Datum: middle of the front edge, underside; x across, y rearward, z up. Sizes in mm.
- Carries one chip tray, 0.5 kg, in a tray feeder.
- Rests on two runners, from |x| 164.7 outward, y 3 to 327. Their side walls stand at |x| 175.2. M3 threads: x ±169.5, y 13, 165, 317.
- The tray lies between y 22 and 158.5. A clamp bar behind it slides on two tongues, 4 wide and 36 long, at x ±59; their middles travel from y 182.5 to 267.
- A retainer at y -1 (|x| under 24) and a buffer tip at y 331, x -28, z 5 must keep the pan between them.
- A clinch stud, 4.2 shank, at x 148, y 198.1 is pushed rearward by up to 60 N.
- The next runners pass at z 15.2.
- Static must drain from tray to runners and stud.
- Room air; 650 a year.

The pan has to be a flat, conducting floor with something upright at both ends for the retainer and buffer to meet. One 1.5 mm sheet of 5052, laser cut and bent twice, gives both. It stays bare, because anodising would insulate the tray.

The floor is 350 x 330, which leaves 0.2 to each runner wall and 1 to retainer and buffer. The end lips are 12.5 high, 2.7 under the next runners. They also stiffen the floor: a flat strip under the tray would sag about 1 mm over the 339 span with 5 N on it, and a lip makes such a strip some twenty times stiffer.

Two slots, 4.3 wide and 129.3 long overall, guide the tongues and let them go about 3 past each end of their travel, so the bar can press on the tray. At the stud, 60 N on 4.2 x 1.5 is a bearing pressure of 9.5 MPa, low for the sheet; how the clinched joint takes the tilting is to be tested. The lips' upper corners are rounded to 5.

CAD program (OpenSCAD, mm):

```openscad
// Pallet pan.

$fn = 96;

PLATE = 10;
SHEET = 1.5;
BEND_R = 1.5;
MID_X = 282;  // middle of the magazine
MID_Y = 208;
SHOE_T = 10;
PALLET_STOP_X = 430;
CARRIAGE_L = 316;
CARRIAGE_Y1 = MID_Y + CARRIAGE_L / 2;
ARM = 6;
BUFFER_L = 18;
BUFFER_PLAY = 1;
TRAY_W = 135.9;
BAY_PLAY = 0.6;
PAN_W = 350;
PAN_L = 330;
LIP_H = 12.5;
LIP_R = 5;
PALLET_Y = CARRIAGE_Y1 + ARM - BUFFER_L - BUFFER_PLAY - PAN_L;
RUNNER_SCREW_X = 169.5;
RUNNER_SCREW_YS = [13, PAN_L / 2, PAN_L - 13];
FENCE_W = 18;
FENCE_Y = 22;
HOLDER_SPAN = 118;
HOLDER_SLOT = 4.3;
HOLDER_TRAVEL = 125;
HOLDER_SHUT = FENCE_Y + TRAY_W + BAY_PLAY + FENCE_W / 2;
HOLDER_PARKED = 252;
CLAMP_BACK = 15;
HOLDER_MID = (HOLDER_SHUT + HOLDER_PARKED) / 2;
STROKE = 200;
OFFER = STROKE - 1;  // the pallet meets its stop before the piston ends, and is pressed on it
CLINCH_HOLE = 4.2;
PALLET_STUD_AT = [PALLET_STOP_X - MID_X, PLATE + SHOE_T + OFFER + CLINCH_HOLE / 2 - PALLET_Y];  // in its pan
CLEARANCE = 3.4;  // M3
eps = 0.01;

// An upright section from y = inset to PAN_L - inset, with its two lower corners rounded.
module trough(inset, r, top) {
    hull() {
        for (y = [inset + r, PAN_L - inset - r])
            translate([y, inset + r]) circle(r);
        translate([inset, top - 1]) square([PAN_L - 2 * inset, 1]);
    }
}

// The section of the folded sheet, lips up.
module folded() {
    difference() {
        trough(0, BEND_R + SHEET, LIP_H);
        trough(SHEET, BEND_R, LIP_H + 1);
    }
}

// The pan seen from the front, with the ends of the lips rounded.
module front() {
    hull() {
        for (s = [-1, 1])
            translate([s * (PAN_W / 2 - LIP_R), LIP_H - LIP_R]) circle(LIP_R);
        translate([-PAN_W / 2, -1]) square([PAN_W, 1]);
    }
}

module bore(d) {
    translate([0, 0, -eps]) cylinder(d = d, h = SHEET + 2 * eps);
}

module holder_slot() {
    hull()
        for (s = [-1, 1])
            translate([0, s * HOLDER_TRAVEL / 2, 0]) bore(HOLDER_SLOT);
}

module pan() {
    difference() {
        intersection() {
            rotate([90, 0, 90]) linear_extrude(PAN_W, center = true) folded();
            translate([0, PAN_L + 1, 0])
                rotate([90, 0, 0]) linear_extrude(PAN_L + 2) front();
        }
        for (y = RUNNER_SCREW_YS, s = [-1, 1])
            translate([s * RUNNER_SCREW_X, y, 0]) bore(CLEARANCE);
        translate(PALLET_STUD_AT) bore(CLINCH_HOLE);
        for (s = [-1, 1])
            translate([s * HOLDER_SPAN / 2, HOLDER_MID + CLAMP_BACK, 0]) holder_slot();
    }
}

pan();
```
